A 26 g battery lies loose in a pocket of a small sumo robot, under a circuit board, and this part keeps it from rattling up and down. The battery's top is 12 x 56 mm with 1 mm rounded edges, and the board's underside is 3.3 mm above it once screwed down. Measured from the middle of the top, a pull tab covers the strip from 6.5 to 16.5 mm on one side and must stay free. A 50 N knock on the 453 g robot makes the battery press with about 3 N. The part must stay with the battery when the board comes off, and mustn't press hard on the cells or the board. One per robot, 300 a year.

The gap is fixed at 3.3 mm, so the pad only needs to be thicker than that and soft. Self-adhesive foam 5 mm thick is squeezed by 1.7 mm, about a third. It keeps touching the board if the battery is a little low, and yields if it is a little tall.

At 6 x 12 mm it fits on the flat of the battery's top beside the pull tab: centred lengthwise, it ends 6 mm from the middle, 0.5 mm short of the tab. The small area also keeps the force on the board low. Whether this foam holds the battery still under the 3 N is to be tested.

The adhesive face goes on the battery, so the board lifts off freely. The pad is laser cut from sheet, with 1 mm corners.

The model, in OpenSCAD:

```openscad
// Battery pad. Foam that the board squeezes onto the battery

$fn = 96;

PAD_W = 6;
PAD_L = 12;
PAD_T = 5;
PAD_R = 1;

module pad_outline() {
    offset(r = PAD_R)
        square([PAD_W - 2 * PAD_R, PAD_L - 2 * PAD_R], center = true);
}

linear_extrude(height = PAD_T)
    pad_outline();
```
